- Keeps splashes out of a drone's rear electronics bay, between a flat floor and a moulded cover.
- Datum: the cover's front wall on the centre line; x sideways, y rearward, in mm.
- Cover: outer wall at x ±165, from y 0 to 134. Its flange reaches x ±176 and y 144.
- Four feet under the flange, at x ±171 and y 30 and 114, each up to 7.6 mm along x and 6.4 mm along y, hold it 2 mm above the floor.
- A battery socket stands through the front edge: x ±40, to y 26. The cover's wall steps round it.
- Leads pass through three openings in the cover's lower edge: at both front corners, from x ±134 outward and back to y 19, and behind the socket, x ±33.5. Foam plugs fill them and stand on the seal; the two at the corners are glued to it.
- Floor ends at x ±178 and y 146.
- The cover comes off for service and goes back with four small screws, so the squeeze must be light.
- One per aircraft, 400 a year.

The feet set the gap at 2 mm. Foam 3 mm thick is then squeezed by a third, which closes over the waviness of a moulded flange without bowing it between four small screws.

At its three openings the cover does not press on the foam. Glue closes the joint under the two corner plugs, but the plug behind the socket stands 3 mm above the floor and only touches the seal, so splashes can creep in under it. Its foot must be glued to the seal too.

I cut it as one closed ring. Strips would leave a joint at every corner and round the battery socket, where water collects. At 400 a year a laser cuts it straight from sheet, with no die to pay for.

The outside follows the flange. The inside is 16 mm in at the sides and 15 mm at the back, so the foam lies under the cover's wall as well as its flange and tolerates a cover that sits a little off. Round the socket the band is 6.2 mm wide, with 0.3 mm of clearance.

At each foot a slot 6.6 mm wide opens to the outer edge. The foot stands on bare floor there, and the foam inboard of it stays unbroken.

CAD program (CadQuery, mm):

```python
"""Rear seal, lying on the floor at z = 0. The cover's front wall, y 0 in the brief, is at y = 274 here."""

import cadquery as cq

REAR_FLOOR_X = 178
SEAL_FREE = 3
REAR_X = 165
REAR_Y = (274, 408)
REAR_RIM = 10
REAR_SCREWS = [(x, y) for x in (-171, 171) for y in (304, 388)]
REAR_SLOT, REAR_FOOT = 1.2, 6  # the screws' holes are slots, so much longer across the cover, which takes up the scatter of its moulded width
DOCK_W = 80
DOCK_Y = (272, 300)
BOTH = (1, -1)


def slab(x, y, z):
    """A block between two values on each axis."""
    x, y, z = sorted(x), sorted(y), sorted(z)
    return cq.Workplane("XY", origin=(x[0], y[0], z[0])).box(x[1] - x[0], y[1] - y[0], z[1] - z[0], centered=False)


def dock(grow):
    return slab((-DOCK_W / 2 - grow, DOCK_W / 2 + grow), (0, DOCK_Y[1] + grow), (0, SEAL_FREE))


room = REAR_FOOT / 2 + 0.3

outer = (
    slab((-REAR_X - REAR_RIM - 1, REAR_X + REAR_RIM + 1), (REAR_Y[0] - 1, REAR_Y[1] + REAR_RIM), (0, SEAL_FREE))
    .edges("|Z and <Y").fillet(4)
    .edges("|Z and >Y").fillet(12)
    .cut(dock(0.3))
)
inner = (
    slab((-REAR_X + 5, REAR_X - 5), (REAR_Y[0] + 7, REAR_Y[1] - 5), (0, SEAL_FREE))
    .edges("|Z and <Y").fillet(4)
    .edges("|Z and >Y").fillet(22)
    .cut(dock(6.5))
)
seal = outer.cut(inner)

for x, y in REAR_SCREWS:
    if x > 0:
        for s in BOTH:
            seal = seal.cut(slab((s * (x - room - REAR_SLOT / 2), s * REAR_FLOOR_X), (y - room, y + room), (0, SEAL_FREE)))

result = seal
```
